This part carries a power module's circuit and passes its heat, up to 380 W, into a greased heat sink. 100,000 are needed a year. Sizes are from its centre.

- Four M6 screws at 93 x 48 mm hold it to the sink.
- Two alumina-based substrates, each with a 71 x 25 mm copper underside, are soldered on top at 225 °C, centred 13.8 mm either side of the long axis. Cooling leaves the part about 0.2 mm more hollow underneath than it was before.
- A plastic cover fits over it. Its end skirts are 103.9 mm apart inside. Its side skirts are 59 mm apart inside, 67.5 mm long and centred. They hang down past the part's top face.
- The cover leaves the four corners round the screws open.
- Overall room is 108 x 62 mm; mass is 200 g at most.
- The underside must not end up hollow.

Heat decides the material: oxygen-free copper, nickel-plated so that it solders well and does not tarnish. At 3 mm it weighs 160 g; 4 mm would be 214 g, over the limit.

I pierce and blank it from strip, then coin it to a 3600 mm radius. That makes the underside 0.3 mm convex over the 93 mm between holes, so about 0.1 mm should remain after soldering for the screws to press flat. The remainder has to be confirmed by trial.

The outline is 103.5 x 60 mm. Between the ears each long edge is set back to 58.6 mm across, in a notch 71 mm long at its mouth, which leaves the side skirts 0.2 mm of play. The end skirts get the same. Holes are 6.4 mm. Only 2.05 mm of copper stays outside them at the ends, less than the thickness, so the press tool must support that edge.

The part in CadQuery (millimetres):

```python
"""Baseplate."""

import cadquery as cq

BASE_L, BASE_W, BASE_T, BASE_R = 103.5, 60, 3, 2
MOUNT_X, MOUNT_Y, MOUNT_D = 93, 48, 6.4  # heat sink face of the 62 mm package, for M6 screws
NOTCH_L, NOTCH_R = 71, 1.5
WAIST_W = 58.6  # across the notches
BOW_R = 3600  # as pressed, 0.3 convex between the holes; soldering leaves about 0.1, which the screws press flat


def baseplate_outline():
    """Corners (x, y): four ears, and between them a notch on each side for the case's skirt."""
    quarter = [(BASE_L / 2, BASE_W / 2), (NOTCH_L / 2, BASE_W / 2), (NOTCH_L / 2 - NOTCH_R, WAIST_W / 2)]
    half = quarter + [(-x, y) for x, y in reversed(quarter)]
    return half + [(-x, -y) for x, y in half]


def bow(height):
    """The ball that bounds the baseplate at this height above its underside"""
    ball = cq.Workplane("XY", origin=(0, 0, BOW_R)).sphere(BOW_R - height)
    return ball.rotate((0, 0, BOW_R), (0, 1, BOW_R), -90)


def make_baseplate():
    return (
        cq.Workplane("XY", origin=(0, 0, -2 * BASE_T))
        .polyline(baseplate_outline())
        .close()
        .extrude(4 * BASE_T)
        .edges("|Z and (not (<X or >X))")
        .fillet(NOTCH_R)
        .edges("|Z and (<X or >X)")
        .fillet(BASE_R)
        .faces(">Z")
        .workplane(origin=(0, 0, 0))
        .rarray(MOUNT_X, MOUNT_Y, 2, 2)
        .hole(MOUNT_D)
        .intersect(bow(0))
        .cut(bow(BASE_T))
    )


result = make_baseplate()
```
